In a walking robot's right hip, one drive swings the leg fore and aft and a second one swings it sideways. This link sits on the first and holds the second.

- Datum: the second drive's axis; x forward along it, y outward, z up.
- First drive: output face at y = -50, centre x = 5.3, z = 30, facing outward. Six M4 on radius 19, two 5 mm dowels 3 mm proud, 11 mm cable bore.
- Second drive: 86 mm diameter, 66 long, output face at x = 35.5. Pilot 71 mm, shoulder at x = 24.5, six M4 on radius 39.3. It runs warm.
- The cable goes from the bore to the second drive's rear end, under cover.
- A rear hood needs M3 threads in the plane x = -20, at y = -47.25, z = 14 and 52.
- Peak torque: 88 N m from the first drive, 139 N m from the second.
- Make 1,000 a year.

The second drive lies square to the first, with its axis only 50 mm from the first drive's face, so a bracket would have to bend round the second drive anyway. I close it to a cup, which is stiff for its weight and passes the drive's heat to the air. It is milled from 7075-T6.

The front is a 6.5 mm plate with the 71 mm pilot bore. The 139 N m at radius 39.3 share out to 590 N a screw. Behind it, a wall mostly 2.5 mm thick runs round the drive with 0.5 mm of room.

On the inboard side the wall thickens to a flat 5.5 mm plate for the first drive. Its 88 N m put 2.3 kN on each dowel, or 154 MPa over 5 x 3 mm. The cup runs on upward there, round the screws and the cable.

The rear stays open. The output screws go in that way before the second drive is fitted, and the hood's two threads are in the plate's rear edge. The output screws need button heads, 2.2 mm high: the lowest one clears the second drive by 0.3 mm, and a cap screw's 4 mm head would hit it.

CAD program (CadQuery, mm):

```python
"""Right hip pitch link. The left one is drawn, with y outward, and then mirrored: in the result y points inward."""

import math
import cadquery as cq

HIP_ROLL_Y, HIP_ROLL_Z, HIP_TILT = 52, -30.5, 10


def polar(r, angle):
    return r * math.cos(math.radians(angle)), r * math.sin(math.radians(angle))


def around(r, angles):
    return [polar(r, a) for a in angles]


CLEARANCE = {2: 2.4, 2.5: 2.9, 3: 3.4, 4: 4.5, 5: 5.5}
REAM = 0.02  # a dowel's hole is this much smaller where it is pressed in, and this much larger where it slides


def belt(workplane, *circles):
    """The outline of a belt laid anticlockwise round circles (u, v, r)."""
    spans = []
    for (u0, v0, r0), (u1, v1, r1) in zip(circles, circles[1:] + circles[:1]):
        out = math.atan2(v1 - v0, u1 - u0) - math.acos((r0 - r1) / math.hypot(u1 - u0, v1 - v0))
        nu, nv = math.cos(out), math.sin(out)
        spans.append(((u0 + nu * r0, v0 + nv * r0), (u1 + nu * r1, v1 + nv * r1)))
    outline = workplane.moveTo(*spans[0][0])
    for (_, b), (c, _) in zip(spans, spans[1:] + spans[:1]):
        outline = outline.lineTo(*b).tangentArcPoint(c, relative=False)
    return outline.close()


COVER_SCREW = 3
COVER_TAP = 6.5
SIX = (30, 90, 150, 210, 270, 330)
STAR = (45, 90, 135, 225, 270, 315)

# the large drive
R, NOSE = 43, 35.5
Z_SHOULDER, PLATE = -11, 6.5
MOUNT = (4, 39.3, SIX)  # thread, radius, angles
OUTPUT = (4, 19, STAR)
DOWEL, PASSAGE = 5, 11
DOWEL_OUT = 3

HIP_FACE = 2
HIP_PLATE = 5.5
ROLL_FACE = 35.5
HIP_RING = (ROLL_FACE + Z_SHOULDER, ROLL_FACE + Z_SHOULDER + PLATE)
HIP_CUP, HIP_WALL, HIP_CORNER = -20, 2.5, 4.2  # the cup round the roll drive: its rear face, its wall, and the radius in its upper corner

# the hip pitch link is drawn round the roll axis
FLANGE_Z, FLANGE_X = polar(-HIP_ROLL_Z, HIP_TILT)
FLANGE_Y = HIP_FACE - HIP_ROLL_Y
HIP_PITCH_FLANGE = cq.Plane(origin=(FLANGE_X, FLANGE_Y, FLANGE_Z), xDir=(1, 0, 0), normal=(0, 1, 0))
HIP_ROLL_RING = cq.Plane(origin=(HIP_RING[0], 0, 0), xDir=(0, *polar(1, 135)), normal=(1, 0, 0))
HIP_SEATS = [(FLANGE_Y + HIP_PLATE / 2, z) for z in (14, 52)]


def hip_cup(outside):
    """It runs on above the roll drive, round the pitch drive's screws and the cable."""
    rear = cq.Workplane("YZ", origin=(HIP_CUP, 0, 0))
    y, z = FLANGE_Y, FLANGE_Z
    corner, bore = (y + HIP_PLATE + HIP_CORNER, z + 23.5), R + 0.5
    if outside:
        return belt(rear, (*corner, HIP_CORNER + HIP_WALL), (y + 4, corner[1] + 3, 4), (y + 5, -18, 5), (0, 0, bore + HIP_WALL))
    return belt(rear, (*corner, HIP_CORNER), (corner[0], 6.5, HIP_CORNER), (0, 0, bore))


def output_seat():
    """Screws, two dowels and the cable bore, in a plate that lies on the output flange."""
    size, r, angles = OUTPUT
    flange = cq.Workplane(HIP_PITCH_FLANGE)
    screws = flange.pushPoints(around(r, angles)).circle(CLEARANCE[size] / 2).extrude(HIP_PLATE)
    dowels = flange.pushPoints(around(r, (0, 180))).circle((DOWEL + REAM) / 2).extrude(DOWEL_OUT + 1)
    passage = flange.circle(PASSAGE / 2).extrude(HIP_PLATE)
    return screws.union(dowels).union(passage)


def nose_seat():
    """The pilot bore and screw holes of a plate that lies on the nose ring's shoulder."""
    size, r, angles = MOUNT
    ring = cq.Workplane(HIP_ROLL_RING)
    pilot = ring.circle(NOSE).extrude(PLATE)
    screws = ring.pushPoints(around(r, angles)).circle(CLEARANCE[size] / 2).extrude(PLATE)
    return pilot.union(screws)


def make_hip_pitch_link():
    """A closed cup round the roll drive, which also takes that drive's heat to the air."""
    cover_taps = (
        cq.Workplane("YZ", origin=(HIP_CUP, 0, 0))
        .pushPoints(HIP_SEATS)
        .circle(COVER_SCREW / 2)
        .extrude(COVER_TAP)
    )
    return (
        hip_cup(True).extrude(HIP_RING[1] - HIP_CUP)
        .cut(hip_cup(False).extrude(HIP_RING[0] - HIP_CUP))
        .cut(output_seat())
        .cut(nose_seat())
        .cut(cover_taps)
    )


left = make_hip_pitch_link()

result = left.mirror("XZ")
```
